This plate closes the torso frame of a 63 kg running humanoid, and the robot hangs from it. Datum: the plate's upper face on the middle plane, above the hip axis; x forward.

- Below: two side plates, 8 mm thick, centred at y = ±92, from x = -62 to 50, with M4 threads at x = -46, 0 and 40.
- Two lifting posts at x = 0, y = ±72: foot 28 mm across, spigot 13.9 mm across and 1.5 mm long, M8 thread from below.
- Neck post: foot from x = -10 to 22, 20 mm wide, M5 threads at x = -2 and 14. A camera cable comes up close behind it.
- Collar: held down by M4 screws at x = 26, y = ±62.
- A stop button for a 16 mm panel hole, at x = -74, y = 0.

When the gantry catches a fall, allow three times the weight: 1,850 N, or 925 N a post. Yearly need: 20.

The catch load sets the thickness. Each post pulls up 20 mm inboard of the side plate's screw line, which gives 925 × 20 = 18.5 Nm. That moment runs across the plate from post to post. In line with them, the windows leave a strip 27 mm wide. If it carries everything, 6 mm plate has a section modulus of 162 mm³ there and sees 114 MPa, well inside what 6061-T6 bears.

The plate is milled flat, with every hole cut from above or below. A shallow 14 mm pilot locates each post, and its M8 screw comes from underneath. The collar's threads go right through.

The stop button lies 20 mm behind the main plate, so a tongue runs back to x = -88. It is 37 mm wide at the button, which leaves about 10 mm on each side of the 16.2 mm hole. Behind the neck, a 16 × 30 mm opening passes the camera cable. Four larger windows lighten the plate beside the load paths.

CAD program (CadQuery, mm):

```python
"""Cage top. Here z counts from the hip axis, so the plate's upper face, the brief's datum, lies at z = 652; x and y are the brief's."""

import cadquery as cq

LEAD = 0.5
CLEARANCE = {4: 4.5, 5: 5.5, 8: 8.4}
CAGE_Y = (88, 96)
CAGE_TOP = (646, 652)
CAGE_TOP_SCREWS = [(x, side * sum(CAGE_Y) / 2) for side in (1, -1) for x in (-46, 0, 40)]
TOP_PLAN = [(48, CAGE_Y[1]), (-54, CAGE_Y[1]), (-54, 22), (-88, 16)]
TOP_CABLE_WAY, TOP_WINDOWS = (-26, 0, 16, 30), [(x, way * y, long, wide) for way in (1, -1) for x, y, long, wide in ((-30, 54, 26, 52), (24, 36, 28, 34))]
LIFTING_PILOT = (14, 1.5)
LIFTING_PLACES = [(0, y) for y in (-72, 72)]
STOP_BUTTON, BUTTON_HOLE = (-74, 0), 16.2
COLLAR_SCREWS = [(26, y) for y in (-62, 62)]
NECK_SCREWS = [(x, 0) for x in (-2, 14)]

thick = CAGE_TOP[1] - CAGE_TOP[0]

plate = (
    cq.Workplane("XY", origin=(0, 0, CAGE_TOP[0]))
    .polyline(TOP_PLAN + [(x, -y) for x, y in reversed(TOP_PLAN)])
    .close()
    .extrude(thick)
    .edges("|Z exc (>Y or <Y)")
    .fillet(8)
    .edges("|Z and (>Y or <Y)")
    .fillet(6)
)

for x, y, long, wide in (TOP_CABLE_WAY, *TOP_WINDOWS):
    window = (
        cq.Workplane("XY", origin=(x, y, CAGE_TOP[0]))
        .rect(long, wide)
        .extrude(thick)
        .edges("|Z")
        .fillet(6)
    )
    plate = plate.cut(window)

# Lifting screws: a seat sunk from the upper face, with its lead-in
plate = (
    plate.faces(">Z")
    .workplane(origin=(0, 0, CAGE_TOP[1]))
    .pushPoints(LIFTING_PLACES)
    .cboreHole(CLEARANCE[8], LIFTING_PILOT[0], LIFTING_PILOT[1] + LEAD)
    .faces(">Z")
    .edges("%CIRCLE")
    .filter(lambda e: abs(e.radius() - LIFTING_PILOT[0] / 2) < 0.01)
    .chamfer(LEAD)
)

plate = (
    plate.faces(">Z")
    .workplane(origin=(0, 0, CAGE_TOP[1]))
    .pushPoints([STOP_BUTTON])
    .hole(BUTTON_HOLE)  # IEC 60947-5-1 panel hole, 16 mm
    .pushPoints(CAGE_TOP_SCREWS)
    .hole(CLEARANCE[4])
    .pushPoints(NECK_SCREWS)
    .hole(CLEARANCE[5])
    .pushPoints(COLLAR_SCREWS)
    .hole(4)  # tapped M4
)

result = plate
```
